This open pan holds a gas barbecue's fire at 350 °C; 50,000 a year. Heights are from the ground, other distances from its centre, in mm. A cooking grate, 405 x 325, rests at 842, and a rock grate, 410 x 290, at 783. A 5 kW burner sits at 753 over two 16 mm inlet tubes, 50 left and right, with M4 screws 15 either side of each. An M6 spark electrode, with flats 5 apart that face left and right, stands 39 to the front, at 746. Fat leaves 85 to the rear. Shelf flanges stand 215 left and right, with M5 screws at 794, 88 to front and rear; a front shield has M5 screws at 794, 88 left and right. Rear hinges take M4 screws at 795 and 830, 165 left and right. The lid shuts at 860. A 4 mm wire stay pivots in the end walls at 850, 95 to the rear.

Hot fat finds any seam, so the pan is drawn in one piece from 0.8 mm DC01 steel. It takes two draws and a restrike, is pierced afterwards so that the holes stay true, and gets heat-proof paint.

The wall steps outward twice. Each step is a 15 mm ledge that carries a grate, and the steps also stiffen the wall. The rim turns down 5 mm, which hides the cut edge under the lid.

The floor is a cone that falls 4 degrees to a 16 mm drain. The burner's holes stand on pads about 13 mm above it and the electrode's hole on one about 5 mm above it, so fat runs past them.

Air enters by 15 slots of 36 x 12 mm in the upright rear and end walls. 5 kW burns about 1.3 litres of air a second, which passes 6,000 mm² at only 0.2 m/s. Plain slots would let hot fat out: the cooking grate reaches 162 mm to the rear and the wall under the ledges stands at 135 mm inside, so fat from the last 27 mm lands on the ledges and runs down over the rear slots. At the ends the last 7 mm does the same. So a hood is pressed 4 mm inward over each slot, and fat falls from its lip inside the pan. A drop is some 3 mm across and hangs 3.6 mm from the wall, which it clears by about 2 mm. The hoods are 44 mm wide, to cover the slots' round ends, and 50 mm from middle to middle, which leaves 6 mm of wall between them. The punch that pierces a slot from outside also presses its hood; the die inside then draws back to free the pan.

The side walls stand at 211 mm, which leaves 4 mm of air to the shelves. Holes for weld nuts take the M5 screws.

CAD program (CadQuery, mm):

```python
"""Firebox."""

from math import radians, tan
import cadquery as cq

T = 0.8  # sheet of the cart and the firebox
BAY = 215
M4 = 4.5
WELD_NUTS = {4: (9, 3.5, 6), 5: (10, 4, 7)}  # DIN 929: across flats, height, and the hole for the pilot
KNOBS = ((-50, 64), (50, 64), (-315, 39))
CORE = (372, 252)
ROCK_LEDGE, GRATE_LEDGE, RIM = 782, 841, 860
AIR_GAP = WELD_NUTS[5][1]  # weld nuts hold the shelves and the heat shield off its wall
TUB_R, WAIST_R, MOUTH_R, RIM_R, LIP = 10, BAY - AIR_GAP - CORE[0] / 2, 40, 49, 5
BOX_SIDE, BOX_BACK = (size / 2 + WAIST_R for size in CORE)
DRAIN_Y, DRAIN_Z, DRAIN_D, FALL = 85, 732, 16, 4  # the floor is a cone that falls to the drain
PAD_Z, PAD_R, SPARK_PAD_Z, SPARK_PAD_R = 752, 23, 745, 9  # round pads lift the burner's and the electrode's holes out of the grease
AIR_SLOT, AIR_Z, AIR_PITCH, REAR_SLOTS, END_SLOTS = (36, 16), 766, 50, 7, 4  # in the upright walls, clear of the floor; hoods cover the top 4, which leaves 12 open
HOOD_W, HOOD_DEPTH, HOOD_Z = (44, 32), 4, (770, 771, 779)  # fat drips from them inside the pan: width at the wall and at the lip; heights of the lip's edge, its top and the bend
BOX_BOLTS = (-88, 88)
BOX_BOLT_Z = 794
TUBE_D = 16
PLATE_SCREW = 15
SPARK_Y = -39
SPARK_FLATS = 5
HINGE_X = 165
BRACKET_SCREWS = (795, 830)
STAY_D = 4
STAY_FOOT = (95, 850.5)


def outline(plane, *points):
    """A closed profile through corners (u, v) or (u, v, radius); the first corner is sharp."""
    spots = [cq.Vector(*p[:2]) for p in points]
    profile = plane.moveTo(*points[0][:2])
    for before, corner, after, point in zip(spots, spots[1:], spots[2:] + spots[:1], points[1:]):
        a, b, r = (corner - before).normalized(), (after - corner).normalized(), sum(point[2:])
        cut = r * tan(a.getAngle(b) / 2)
        start, end = corner - a * cut, corner + b * cut
        profile = profile.lineTo(start.x, start.y)
        if r:
            profile = profile.tangentArcPoint((end.x, end.y), relative=False)
    return profile.close()


def punches(plane, offset, d, spots, depth=8):
    """Round punches that reach equally far to both sides of the plane."""
    return cq.Workplane(plane).workplane(offset=offset).pushPoints(spots).circle(d / 2).extrude(depth / 2, both=True)


INLETS = [(x, 0) for x, _ in KNOBS[:2]]
INLET_SCREWS = [(x + s * PLATE_SCREW, 0) for x, _ in INLETS for s in (-1, 1)]
HINGE_SCREWS = [(s * HINGE_X, z) for s in (-1, 1) for z in BRACKET_SCREWS]
BOX_SPOTS, TUB_TOP = [(at, BOX_BOLT_Z) for at in BOX_BOLTS], ROCK_LEDGE - 6
PADS = [(spot, PAD_R, PAD_Z) for spot in INLETS] + [((0, SPARK_Y), SPARK_PAD_R, SPARK_PAD_Z)]


def tub_body(inset):
    """The firebox under its rock ledge as a solid: its outside, or with an inset of one thickness the room in it."""
    r, low = TUB_R - inset, DRAIN_Z + inset
    floor = outline(
        cq.Workplane("YZ", origin=(0, DRAIN_Y, 0)),
        (0, low), (5, low), (405, low + 400 * tan(radians(FALL))), (405, RIM), (0, RIM),
    ).revolve(360, (0, 0, 0), (0, 1, 0))
    tub = (
        cq.Workplane("XY", origin=(0, 0, TUB_TOP))
        .rect(CORE[0] + 2 * r, CORE[1] + 2 * r)
        .extrude(low - TUB_TOP - 1)
        .edges("|Z").fillet(r)
        .intersect(floor)
        .edges("not(%LINE or %CIRCLE)").fillet(6 - inset)
    )
    for (x, y), radius, top in PADS:
        edge = radius + inset * tan(radians(22.5))  # flanks of 45 degrees
        pad = outline(
            cq.Workplane("XZ", origin=(x, y, top + inset)),
            (0, 0), (edge, 0, 3 + inset), (edge + 25, -25), (0, -25),
        ).revolve(360, (0, 0, 0), (0, 1, 0))
        # the foot of the pad, where its flank meets the floor
        tub = (
            tub.cut(pad)
            .edges("not(%LINE or %CIRCLE)")
            .filter(lambda e: abs(e.Center().x - x) < radius and abs(e.Center().y - y) < radius)
            .fillet(4 - inset)
        )
    return tub


def firebox_form():
    tub = tub_body(0)
    edge = tub.faces(">Z").wires()
    wall = outline(
        cq.Workplane("XZ", origin=(CORE[0] / 2, 0, 0)),
        (TUB_R, TUB_TOP),
        (TUB_R, ROCK_LEDGE, 3),
        (WAIST_R, ROCK_LEDGE, 3 + T),
        (WAIST_R, GRATE_LEDGE, 2.5),
        (MOUTH_R, GRATE_LEDGE, 2.5 + T),
        (MOUTH_R, RIM - T, 2),
        (RIM_R - T, RIM - T, 2),
        (RIM_R - T, RIM - LIP),
        (RIM_R, RIM - LIP),
        (RIM_R, RIM, 2 + T),
        (MOUTH_R - T, RIM, 2 + T),
        (MOUTH_R - T, GRATE_LEDGE + T, 2.5),
        (WAIST_R - T, GRATE_LEDGE + T, 2.5 + T),
        (WAIST_R - T, ROCK_LEDGE + T, 3),
        (TUB_R - T, ROCK_LEDGE + T, 3 + T),
        (TUB_R - T, TUB_TOP),
    ).sweep(edge, transition="transformed")
    return tub.cut(tub_body(T)).union(wall)


def hood(inset):
    """The hood over a slot as a solid: its outside, or with an inset of one thickness the room under it.
    x runs along the wall, y up from the slot's middle, and z into the pan from the wall's outer face."""
    wide, narrow = (w / 2 for w in HOOD_W)
    lip, lip_top, bend = (z - AIR_Z for z in HOOD_Z)
    back, front = T / 2 - inset, T + HOOD_DEPTH - inset
    side = outline(cq.Workplane("YZ"), (lip, back), (lip, front), (lip_top, front), (bend, back)).extrude(2 * wide, both=True)
    plan = outline(cq.Workplane("XZ"), (-wide, back), (wide, back), (narrow, front), (-narrow, front)).extrude(2 * bend, both=True)
    return side.intersect(plan).val()


# Its flats set the electrode's aim.
SPARK_HOLE = cq.Sketch().circle(3.15).rect(SPARK_FLATS + 0.2, 7, mode="i")
# Planes on the walls' outer faces, with z into the pan
AIR_WALLS = [(cq.Plane(origin=(0, CORE[1] / 2 + TUB_R, AIR_Z), xDir=(1, 0, 0), normal=(0, -1, 0)), REAR_SLOTS),
             *[(cq.Plane(origin=(s * (CORE[0] / 2 + TUB_R), 0, AIR_Z), xDir=(0, -s, 0), normal=(-s, 0, 0)), END_SLOTS) for s in (-1, 1)]]
FIREBOX_HOLES = [
    ("XY", PAD_Z, TUBE_D + 1, INLETS),
    ("XY", PAD_Z, M4, INLET_SCREWS),
    ("XY", DRAIN_Z, DRAIN_D, [(0, DRAIN_Y)]),
    ("XZ", -BOX_BACK, M4, HINGE_SCREWS),
    ("XZ", BOX_BACK, WELD_NUTS[5][2], BOX_SPOTS),
    *[("YZ", s * BOX_SIDE, WELD_NUTS[5][2], BOX_SPOTS) for s in (-1, 1)],
    *[("YZ", s * (CORE[0] / 2 + MOUTH_R), STAY_D + 0.6, [STAY_FOOT]) for s in (-1, 1)],
]

box = firebox_form()
for hole in FIREBOX_HOLES:
    box = box.cut(punches(*hole))
box = box.cut(cq.Workplane("XY", origin=(0, SPARK_Y, SPARK_PAD_Z)).placeSketch(SPARK_HOLE).extrude(2, both=True))
for plane, count in AIR_WALLS:
    spots = cq.Workplane(plane).rarray(AIR_PITCH, 1, count, 1)
    slots = spots.slot2D(*AIR_SLOT).extrude(2, both=True)
    hoods, rooms = [spots.eachpoint(lambda at: hood(inset).moved(at), True) for inset in (0, T)]
    box = box.cut(slots).union(hoods).cut(rooms)

result = box
```
